A dolly's parking brake pulls a cross bar toward a pair of wheels. At each end of the bar something has to press into the tyre's tread; that is the part wanted.

- Wheel: 200 mm diameter, rubber tread. Measured along the bar from its middle, the tread runs from 41 to 77 mm, with edges rounded 5 mm.
- The bar's axis is parallel to the wheel's, 108 mm from it when released and 105 mm when applied.
- Released, leave at least 0.5 mm of air; applied, bite 1.5 to 2.5 mm.
- The part starts against a 4 mm link whose outer face is 36.5 mm from the bar's middle. The bar's end has an M6 thread, 14 mm deep.
- Holding force along the tread: 40 N, from 600 kg on a 3 degree slope shared by eight.
- Wet floors. 320 a year.

The bar's two positions settle the radius. At 7 mm the shoe clears the tyre by 108 − 100 − 7 = 1 mm when released, and bites 2 mm when applied. A plain 14 mm round does this at any angle, so it needs no alignment.

It is 24 mm long and reaches 60.5 mm from the bar's middle, just past the centre of the tread at 59 mm. The tyre is therefore pressed across its middle and not only at one edge.

Bright C45 bar is already the right diameter: drill it 6.2 mm, chamfer and part off. An M6 screw through the bore clamps shoe and link to the bar, so the shoe cannot roll on the tyre. The outer end has a 1.5 mm chamfer, to avoid cutting the rubber. Blackening gives light protection against wet.

The part in build123d (millimetres):

```python
"""Tyre shoe. z = 0 is its end on the link, 36.5 mm from the bar's middle; +z points outward."""

from build123d import *

TYRE_SHOE_D = 14
TYRE_SHOE_BORE = 6.2
TYRE_SHOE_L = 24


def outline(points, plane=Plane.XY):
    """A sketch through points (u, v); a third number rounds that corner."""
    with BuildSketch(plane) as sketch:
        with BuildLine():
            Polyline(*[p[:2] for p in points], close=True)
        make_face()
        for u, v, r in [p for p in points if len(p) > 2]:
            fillet(sketch.vertices().sort_by_distance((u, v, 0))[0], r)
    return sketch.sketch


def turned(*points, mode=Mode.ADD):
    """A body of revolution through points (diameter, z); a third number chamfers that corner."""
    corners = [Vector(p[0] / 2, p[1]) for p in points]
    path = []
    for k, (p, here) in enumerate(zip(points, corners)):
        beside = (corners[k - 1], corners[(k + 1) % len(corners)])
        path += [here + (other - here).normalized() * p[2] for other in beside] if len(p) > 2 else [here]
    revolve(outline([(v.X, v.Y) for v in path], Plane.XZ), Axis.Z, mode=mode)


with BuildPart() as part:
    turned((TYRE_SHOE_BORE, 0), (TYRE_SHOE_D, 0, 0.3), (TYRE_SHOE_D, TYRE_SHOE_L, 1.5), (TYRE_SHOE_BORE, TYRE_SHOE_L))

result = part.part
```
